Under a cloth cutter's honeycomb bed stands a row of slats that keep it flat while a blower sucks air down through it. The laser beam, past its focus, reaches them too.

- Each slat lies loose in two notches 3.6 mm wide and 25 mm deep, with middles 1,035 mm apart. The end walls are 1,054 mm apart.
- The honeycomb rests on the slats' top edges. The notch floors may lie up to 60 mm below it.
- Load: up to 110 N, spread evenly along the slat. Sag at most 1 mm.
- The slats should block little air.
- Smoke and damp lint settle on them. A technician lifts them out by hand for cleaning.
- 5,400 a year.

Sag decides the height. With a blade 3 mm thick and 50 mm high, I is 27,000 mm⁴, and 0.105 N/mm over 1,035 mm bends it 0.84 mm. At 40 mm high it would sag about 1.7 mm and fail.

The top 8 mm tapers to an edge 1 mm wide. That leaves the air its way through the honeycomb and gives the beam little to strike. A 3 mm body drops into the 3.6 mm notch with play, and a length of 1,050 mm leaves 2 mm at each end wall.

Steel bar would be stiffer, but 27 blades would weigh about 32 kg against 11 kg, and would rust under damp lint. The tapered section comes straight from an extrusion die in 6063-T6. Almost 6 km a year pays for that die, and each slat then needs only sawing and anodising.

The model, in CadQuery:

```python
"""Table slat."""

import cadquery as cq

BED = (1700, 1050)
BLADE = [(-1.5, 0), (1.5, 0), (1.5, 42), (0.5, 50), (-0.5, 50), (-1.5, 42)]  # they keep a covered bed flat under suction
BLADE_LENGTH = BED[1]


def make_table_slat():
    return cq.Workplane("YZ").polyline(BLADE).close().extrude(BLADE_LENGTH / 2, both=True)


result = make_table_slat()
```
